A drone shows its state by a row of twelve light dots on its nose. The lamps sit on a circuit board inside and shine upward; this part brings their light out through the wall.

- Datum: the row of holes, at the wall's inner face. The wall is 2 mm thick, with twelve 2.2 mm holes at 4 mm pitch.
- The board's top is 12.4 mm below the row, and its front edge 0.5 mm behind the wall. Leave at least 1.2 mm over the board for the lamps.
- A ledge lies 2.5 mm above the row. Screw bosses leave a width of 52 mm, centred on the row.
- The holes must end up sealed to IP67, and the wall is a print whose hole positions scatter.
- 100 a year.

Light has to rise about 11 mm and then turn forward. One clear piece for all twelve lamps needs a single placing, and printing it in resin suits 100 a year, as the pins come with it.

The body is a strip 49 mm wide and 3 mm thick against the wall. It starts 11 mm below the row, which leaves 1.4 mm over the board. At the top its back slopes from 3 mm to 0.8 mm thickness over 3 mm of height. Rising light meets this slope at about 54° from its normal. Clear resin reflects light beyond about 42°, so most of it turns toward the holes without a mirror coating. This needs smooth faces, as frosted ones would scatter much of the light out on its way: the slope and the strip's other faces are sanded fine and clear-lacquered after printing, and only the pins' outer ends stay frosted, which spreads the light to the sides.

Twelve pins, 1.6 mm across and 2 mm long, end flush with the wall's outside. In 2.2 mm holes they have 0.3 mm all round. That absorbs the scatter of the two prints, and clear sealant fills it.

CAD program (CadQuery, mm):

```python
"""Light guide."""

import cadquery as cq

WALL = 2
LAMPS = 12
LAMP_PITCH = 4
LAMP_D = 1.6
LAMP_XS = [(k - (LAMPS - 1) / 2) * LAMP_PITCH for k in range(LAMPS)]

bar = (
    cq.Workplane("YZ")
    .polyline([(0, -11), (3, -11), (3, -1.5), (0.8, 1.5), (0, 1.5)])
    .close()
    .extrude(LAMP_XS[-1] + 2.5, both=True)
)
pins = (
    cq.Workplane("XZ")
    .pushPoints([(x, 0) for x in LAMP_XS])
    .circle(LAMP_D / 2)
    .extrude(WALL)
)

result = bar.union(pins)
```
